- Long member of a machine's table frame. Two of them, webs 230 mm apart over their outer faces and facing each other, carry a steel bed with two linear rails.
- Fits between end plates whose inner faces are 1,693.9 mm apart, and is welded to them.
- Frame depth: 80 mm, from the cabinet's walls below to the 6.35 mm bed plate above.
- From the rear web's outer face, measured inward: the rear rail's foot covers -1.5 to 53.5 mm and should rest on this beam. The front rail's foot covers 142.5 to 197.5 mm.
- Plates between the two beams tie them every 324 mm.
- Cabinet walls support it 1,300 mm apart; the ends overhang.
- Load: two tool heads overhang to the front and put up to 1,300 N on the front one of the two, anywhere along it. Leaning on the table adds 400 N.
- Welded and coated; 600 a year.

The beam must be stiff over 1,300 mm and offer flat faces to weld to. I fold a channel from 3.04 mm S235: 80 mm high, with 60 mm flanges, 1,693.9 mm long. A closed tube would be stiffer in twist, but the cross plates have to reach inside to the web, and an open channel lets them.

The flange is 60 mm so that the rear rail's foot lies over it. Both beams are the same piece, one turned round, so there is one blank and one set-up at the press brake.

The section's second moment is about 620,000 mm⁴. With all 1,700 N in mid-span, the front beam alone would sag by 1,700 × 1300³ / (48 × 206,000 × 620,000) = 0.6 mm in bending. But the front rail's middle stands over the edge of the flange, 60 mm from the web's outer face, so alone the beam would also twist, and the rail would sink further than that. The bed plate and the cross plates tie it to the rear beam, hold it against the twist and take part of the load; how much, and how far the rail still sinks, is to be measured. The rail seats are milled after welding, so the fold needn't be exact.

CAD program (OpenSCAD, mm):

```openscad
// Rail beam.

$fn = 96;

PLATE = 3.04;
TABLE_L = 1700;
FRAME_H = 80;
BEAM_FLANGE = 60;
BEAM_L = TABLE_L - 2 * PLATE;

// A w x h rectangle toward -x from the origin, its two corners on x = 0 rounded.
module rounded(w, h, r) {
    hull() {
        translate([-w, 0]) square([w - r, h]);
        for (y = [r, h - r])
            translate([-r, y]) circle(r);
    }
}

// The section of a frame member: web's outer face on x = 0, flanges toward -x,
// bent with an inside radius of one thickness.
module channel(flange) {
    difference() {
        rounded(flange, FRAME_H, 2 * PLATE);
        translate([-PLATE, PLATE])
            rounded(flange, FRAME_H - 2 * PLATE, PLATE);
    }
}

rotate([90, 0, 0])
    linear_extrude(height = BEAM_L, center = true)
        channel(BEAM_FLANGE);
```
